A removable side panel of 10 kg stands on this rail at the open side of a cabinet. The cabinet's 2 mm base has an upturned flange there, 18 mm high above the base's top face; the rail lies against its inner face and level with its upper edge. It fits between two cross channels 663 mm apart. The panel's lower edge is 15 mm wide, measured inward from the flange's inner face. Two 4 mm pins with tapered tips reach 10 mm below it, 9 mm inward from that face and 20 and 620 mm behind the front channel. When the panel is tilted 5 degrees outward for removal, the pins lean about 1 mm inward at their tips. A third channel butts against the rail 24 mm inward. The yearly need is 150, for indoor use.

The panel's weight is only about 100 N, so stiffness of the cabinet's open edge matters more than strength. I fold an angle from 2 mm DC01 steel: a 24 mm top leg and an 18 mm leg standing on the base. Welded in, it closes into a box with the base and its flange, which a flat strip would not do.

The top leg is flat for 20 mm, so the panel's 15 mm edge rests clear of the bend. It is 663 mm long and butts against both channels.

Two laser-cut slots locate the pins. Each is 7.5 mm along the rail, which leaves 1.75 mm on either side of the pin for weld distortion. Across the rail it is 5.5 mm, set off inward: 0.25 mm of play on the outside keeps the panel in line, and 1.25 mm on the inside lets the pins lean as the panel tilts. The whole is powder coated after welding.

The model, in FreeCAD:

```python
"""Sill rail, in its place in the cabinet.

The origin is on the floor under the cabinet's front left corner; X points right, to the open side, Y to the rear and Z up.
The flange's inner face lies at X = 379, the front channel's rear face at Y = 90 and the base's top face at Z = 17.
"""

import FreeCAD as App
import Part
from FreeCAD import Vector

T, R = 2, 2  # thickness and inner bend radius
CLEAR_M4 = 4.5
WIDTH = 381
DEPTH = 820
FLOOR_GAP = 15
RIM = 20
RAIL_W = 24
CHANNEL_W = 60
CHANNEL_H = RIM - T
FRONT_CHANNEL_Y = 60
REAR_CHANNEL_Y = 783
DECK_Z = FLOOR_GAP + T + CHANNEL_H
PANEL_PINS = 600
PIN_IN = 11
PIN_SLOT = (5.5, 7.5)

SILL_PINS = [Vector(WIDTH - PIN_IN, (DEPTH + s * PANEL_PINS) / 2, FLOOR_GAP + RIM) for s in (-1, 1)]


def fillet_at(shape, radius, point):
    """Round the edge whose middle is at the point."""
    edges = [e for e in shape.Edges if e.CenterOfMass.distanceToPoint(point) < 0.01]
    return shape.makeFillet(radius, edges)


start, end = [REAR_CHANNEL_Y - CHANNEL_W / 2, FRONT_CHANNEL_Y + CHANNEL_W / 2]
length = start - end
corner = Vector(WIDTH - T - RAIL_W, end, DECK_Z - CHANNEL_H)

rail = Part.makeBox(RAIL_W, length, CHANNEL_H, corner)
rail = rail.cut(Part.makeBox(RAIL_W, length, CHANNEL_H, corner + Vector(T, 0, -T)))

bend = Vector(corner.x, (start + end) / 2, DECK_Z)
rail = fillet_at(rail, R, bend + Vector(T, 0, -T))
rail = fillet_at(rail, R + T, bend)

slot = Part.makeBox(*PIN_SLOT, T, Vector(-PIN_SLOT[0] / 2, -PIN_SLOT[1] / 2, -T))
slot = slot.makeFillet(2, [e for e in slot.Edges if e.BoundBox.ZLength > T / 2])
for pin in SILL_PINS:
    rail = rail.cut(slot.translated(pin + Vector((CLEAR_M4 - PIN_SLOT[0]) / 2, 0, 0)))

result = rail
Part.show(result)
```
